A pneumatic gripper needs its middle closed at the jaw face, with a clear way for a light beam along the whole axis. Heights run from the jaw face toward the robot.

- Clear bore: at least 6 mm.
- Housing: recess 30 mm across and 1.4 deep, with three M2.5 threads at radius 11.9, midway between the jaws.
- Jaws: three at 120°. Their raised pads come in to radius 14.5 when closed. Fingers lie across the face at 1.2 mm proud.
- A moving wedge comes to height 1.7. Its bore is 10.2 mm and carries a 9.5 × 1.5 mm O-ring in a 12.5 mm groove, which must seal on this part over 5.2 mm of travel.
- Rear cover: 10 mm bore with a 9.5 × 1 mm O-ring at height 33.2; its outer face is at 34.5.
- Air at 8 bar surrounds the part between the two O-rings.

The part must close the face and give two O-rings a smooth surface, one of them sliding. Lid and tube are one piece, which avoids a joint that could leak or lean. I turn it from 7075 bar, hone the tube, then hard anodise and polish it for the sliding seal.

The tube is 9.92 mm outside and 7.5 mm inside. Its 1.21 mm wall sees only 0.8 × 4.96 / 1.21 = 3.3 MPa of hoop stress at 8 bar. It ends 0.1 mm below the rear face, with a 30° lead that spares the O-rings when it is pushed through.

The lid is 2 mm thick, enough for countersunk screw heads. It stands 0.6 mm proud, half of what the fingers allow, and stays 0.3 mm clear of the wedge. Three flats, 14.2 mm from the axis, clear the closed jaws by 0.3 mm.

The model, in CadQuery:

```python
"""Centre cover. z = 0 is the lid's outer face, 0.6 mm in front of the jaw face; z runs toward the robot."""

import math
import cadquery as cq

edge_break = 0.3
coated_play = 0.1  # between two hard-anodised pieces; their coats take half of it
jaw_angles = (330, 90, 210)
mount_angles = (270, 30, 150)
body_h = 28.5
recess_d, recess_h = 30, 1.4
seal_lead = 30  # degrees, on the tube's end, which is pushed through the seals
cover_t = 6
tube_bore = 10
lid_d, lid_t, lid_flat_r = recess_d - coated_play, 2, 14.2
bore_d, bore_mouth_d = 7.5, 9.6
tube_d, tube_lead = tube_bore - 0.08, 0.6
lid_screw_r, lid_screw_hole, lid_sink_d = 11.9, 2.7, 5.7
lid_z = recess_h - lid_t
tube_end = body_h + cover_t - 0.1 - lid_z


def polar(r, angle, z=0):
    return r * math.cos(math.radians(angle)), r * math.sin(math.radians(angle)), z


def radial(angle, r=0, z=0):
    """The plane that faces outward at that angle: its x runs round the body, its y along the axis."""
    return cq.Plane(polar(r, angle, z), xDir=polar(1, angle + 90), normal=polar(1, angle))


def leaning(angle, r, z, lean):
    """A radial plane that leans outward toward the rear."""
    normal = polar(math.cos(math.radians(lean)), angle, -math.sin(math.radians(lean)))
    return cq.Plane(polar(r, angle, z), xDir=polar(1, angle + 90), normal=normal)


def lead(length):
    """How far a seal's lead-in of that length steps off the radius."""
    return length * math.tan(math.radians(seal_lead))


c, mouth = edge_break, (bore_mouth_d - bore_d) / 2
lid = (
    cq.Workplane("XZ")
    .polyline([
        (bore_d / 2, mouth), (bore_mouth_d / 2, 0), (lid_d / 2 - c, 0), (lid_d / 2, c), (lid_d / 2, lid_t - c), (lid_d / 2 - c, lid_t),
        (tube_d / 2, lid_t), (tube_d / 2, tube_end - tube_lead), (tube_d / 2 - lead(tube_lead), tube_end),
        (bore_d / 2 + c, tube_end), (bore_d / 2, tube_end - c)])
    .close()
    .revolve(360, (0, 0, 0), (0, 1, 0))
)
for a in jaw_angles:
    lid = lid.cut(cq.Workplane(radial(a, lid_flat_r)).rect(lid_d, 4 * lid_t).extrude(lid_t))
for a in jaw_angles:
    lid = lid.cut(cq.Workplane(leaning(a, lid_flat_r - c, 0, 45)).rect(lid_d, lid_t).extrude(lid_t))

# seen from the front, the angles run the other way
front = cq.Workplane(cq.Plane((0, 0, 0), xDir=(1, 0, 0), normal=(0, 0, -1)))
lid = (
    lid.copyWorkplane(front)
    .pushPoints([polar(lid_screw_r, -a) for a in mount_angles])
    .cskHole(lid_screw_hole, lid_sink_d, 90, lid_t)
)

result = lid
```
